- Holds the bearings of a lead screw that is loaded along its axis with up to 237 N, either way.
- Datum: the screw's axis, and the front face of a 3 mm steel motor plate (z = 0, with z forward). u points to the open side of the channel below, v is up.
- Two ball bearings, 6 x 15 x 5, lie one behind the other from z = 0. The plate's 13 mm hole backs their outer rings.
- The plate has 3.2 mm holes at u = ±8, v = ±7.5.
- A collar, 11 across, turns with the screw from z = 10 to 15.5.
- A sheet channel starts at z = 0.5: inner faces at v = ±11 and u = -13, inner bend radius 2, edge at u = 19. Both flanges have 3.2 mm holes at u = 13.5, z = 4.5 and 12.
- The screw's nut has a 17 mm flange, which comes back to z = 18. This part must stop it 2 mm further on.
- Enclosed, greased. 300 a year.

Four jobs meet here: seat the bearings, take thrust both ways, join plate to channel, and stop the nut. A milled block of 6061-T6 does them all, with seat and shoulder bored in one setting.

The seat is 15 mm and 10 deep, with a 0.3 mm lead-in. Behind it the bore narrows to 13, which leaves a shoulder for the outer ring and 1 mm around the collar. At 237 N the shoulder carries 237 / 44 mm² = 5.4 MPa. Thrust the other way goes straight into the motor plate.

The section is 31 x 22, filling the channel's height, and its corners have a radius of 3 to clear the bends. Four blind M3 threads, 7 deep, take the plate's screws at 59 N each and leave 2 mm of wall to the seat. Two 3.2 mm cross holes take the channel's bolts.

The length is 16, so the front face is the nut's stop.

The part in build123d (millimetres):

```python
"""Bearing block."""

import math
from build123d import *

SNUG_M3 = 3.2  # a close fit for M3
PITCH = {2: 0.4, 3: 0.5, 4: 0.7, 5: 0.8, 6: 1}
CASE_END = 33
TAP_DEPTH, TAP_HOLE_DEPTH = 7, 9
MOTOR_PLATE_T = 3
FACE_X = CASE_END + MOTOR_PLATE_T  # face of the motor and of the bearing block
BEARING_D = 15
BEARING_W = 5
BEARING_BLOCK_L, BEARING_SHOULDER = 16, 13
BEARING_SCREWS = [(y, z) for y in (-8, 8) for z in (-7.5, 7.5)]
CHANNEL_HALF = 11
CHANNEL_WEB = -13
CHANNEL_EDGE = 19
BLOCK_R = 3  # clears the channel's bends
BOLT_Y = 13.5
BEARING_BOLTS = (FACE_X + 4.5, FACE_X + 12)
MIN = (Align.CENTER, Align.CENTER, Align.MIN)


def rounded_edges(corners, close):
    """Lines and tangent arcs through corners (u, v) or (u, v, radius)."""
    points = [Vector(c[0], c[1]) for c in corners]
    stops, edges = [], []
    for k, (here, corner) in enumerate(zip(points, corners)):
        if len(corner) < 3 or not corner[2] or not close and k in (0, len(points) - 1):
            stops.append((here, here))
            continue
        back, ahead = (points[k - 1] - here).normalized(), (points[(k + 1) % len(points)] - here).normalized()
        half, radius = math.radians(back.get_angle(ahead)) / 2, corner[2]
        start, end = (here + way * (radius / math.tan(half)) for way in (back, ahead))
        edges.append(Edge.make_three_point_arc(start, here + (back + ahead).normalized() * (radius / math.sin(half) - radius), end))
        stops.append((start, end))
    pairs = zip(stops, stops[1:] + stops[:1] * close)
    return edges + [Edge.make_line(a[1], b[0]) for a, b in pairs if (a[1] - b[0]).length > 1e-6]


def outline(corners):
    """A face inside a polygon with rounded corners."""
    face = Face(Wire(rounded_edges(corners, True))).clean()
    return face if face.normal_at().Z > 0 else -face


def tapped_holes(places, z, way):
    """Blind M3 holes that go from z along way."""
    with BuildPart() as holes:
        with Locations(*[Location((u, v, z), (90 - 90 * way, 0, 0)) for u, v in places]):
            Cylinder(3 / 2, TAP_DEPTH, align=MIN)
            Cylinder((3 - PITCH[3]) / 2, TAP_HOLE_DEPTH, align=MIN)
    return holes.part


def block_outline():
    return outline([(u, s * CHANNEL_HALF, BLOCK_R) for u, s in ((CHANNEL_WEB, -1), (CHANNEL_EDGE - 1, -1), (CHANNEL_EDGE - 1, 1), (CHANNEL_WEB, 1))])


def channel_block(length, bore, bolts):
    """A block that fills the channel, bored along z and drilled across for the bolts."""
    with BuildPart() as block:
        with BuildSketch():
            add(block_outline())
            Circle(bore / 2, mode=Mode.SUBTRACT)
        extrude(amount=length)
        with Locations(*[Location((BOLT_Y, 0, z), (90, 0, 0)) for z in bolts]):
            Hole(SNUG_M3 / 2)
    return block.part


with BuildPart() as block:
    add(channel_block(BEARING_BLOCK_L, BEARING_SHOULDER, [x - FACE_X for x in BEARING_BOLTS]))
    Cylinder(BEARING_D / 2, 2 * BEARING_W, align=MIN, mode=Mode.SUBTRACT)  # seat for two 696 bearings
    Cone(BEARING_D / 2 + 0.3, BEARING_D / 2, 0.3, align=MIN, mode=Mode.SUBTRACT)
    add(tapped_holes(BEARING_SCREWS, 0, 1), mode=Mode.SUBTRACT)

result = block.part
```
